A home battery is a stack of modules at 186 mm pitch under an inverter. One pole in each module carries the protective earth down the stack and plugs into the next pole.

Heights count from the module's lower edge.
- Below, the pole passes an 8.3 mm hole in a housing whose top lies at 30. Above, it stands in a 12.4 mm bore under a lip at 208.
- These two housings must hold it against about 20 N, up or down (estimate).
- An insulating film below the lowest module reaches up to 0.5.
- Each joint uses a bought contact band for an 8 mm pin: 9.2 mm outside, 12 long, gripping 5 to 7 mm from its lower end.
- Power contacts part after 5 mm of lift; earth must part at least 2 mm later.
- A 6 mm² earth wire ends in an M6 lug at height 41. Its palm reaches 6.5 below the bolt and 10.4 above.
- Fault current only; dry rooms.
- 4,500 a year.

Earth has to part last, and the pole has to stay put between two housings. I turn it from free-cutting brass and plate it with nickel. Brass conducts about a quarter as well as copper, but the weakest section, at the lug's thread, is 39 mm²: 39 × 0.26 = 10 mm² of copper, more than the wire's 6.

The 12 mm body runs from 30 to 207.8. Its shoulder stands on the lower housing, and its top has 0.2 mm under the lip, so it needs no fastener.

The 8 mm pin ends at 1.5, clear of the film, and has its full diameter from 3.5. The band sits in a groove from 193.8 and grips up to 200.8. The next pin's full diameter starts at 186 + 3.5 = 189.5, so earth parts after 11 mm of lift, 6 later than power.

A flat from 32 to 56 takes the palm's whole height. It lies 3 mm off the axis, which leaves 9 mm for the M6 thread.

CAD program (OpenSCAD, mm):

```openscad
// Earth rod.

$fn = 96;

TIER_H = 186;
TOWER_TOP = 24;
TOWER_LIP = 2;
CUP_TOP = 30;
ROD_D = 12;
PIN_D = 8;
EARTH_TIP = 1.5;
ROD_TOP = TIER_H + TOWER_TOP - TOWER_LIP - 0.2;
// the lug's seat on a rod: height of its bolt, distance from the axis, length
TAP_Z = 41;
TAP_FLAT = 3;
TAP_L = 24;
FLAT_Z = CUP_TOP + 2;
PIN_NOSE = 2;
EDGE = 0.5;
EARTH_NOSE = [[PIN_D - PIN_NOSE, EARTH_TIP], [PIN_D, EARTH_TIP + PIN_NOSE]];  // diameters and heights
SOCKET_D = PIN_D + 0.5;
SOCKET_DEPTH = 23;
SOCKET_POINT = SOCKET_D / 2 / tan(70);
LOUVRE_D = 9.2;
LOUVRE_ROOM = 12.3;
LOUVRE_SEAT = 14;

r = ROD_D / 2;
seat = ROD_TOP - LOUVRE_SEAT;
bore = SOCKET_D / 2;
bottom = ROD_TOP - SOCKET_DEPTH;

module window(size, r = 0.4) {
    offset(r = r) offset(delta = -r) square(size, center = true);
}

// A round piece from its half section (radius, z).
module turned(profile) {
    rotate_extrude() polygon(profile);
}

difference() {
    turned(concat(
        [[0, EARTH_TIP]],
        [for (p = EARTH_NOSE) [p[0] / 2, p[1]]],
        [
            [PIN_D / 2, CUP_TOP],
            [r, CUP_TOP],
            [r, ROD_TOP],
            [bore + EDGE, ROD_TOP],
            [bore, ROD_TOP - EDGE],
            [bore, bottom],
            [0, bottom - SOCKET_POINT]
        ]
    ));

    // the contact band springs into this groove
    translate([0, 0, seat])
        cylinder(d = LOUVRE_D, h = LOUVRE_ROOM);

    // flat for the lug
    translate([-TAP_FLAT - r, 0, FLAT_Z + TAP_L / 2])
        rotate([90, 0, 0])
            linear_extrude(2 * ROD_D, center = true)
                window([ROD_D, TAP_L], 0.5);

    // hole for the lug's bolt
    translate([0, 0, TAP_Z])
        rotate([0, 90, 0])
            cylinder(d = 6, h = 2 * ROD_D, center = true);
}
```
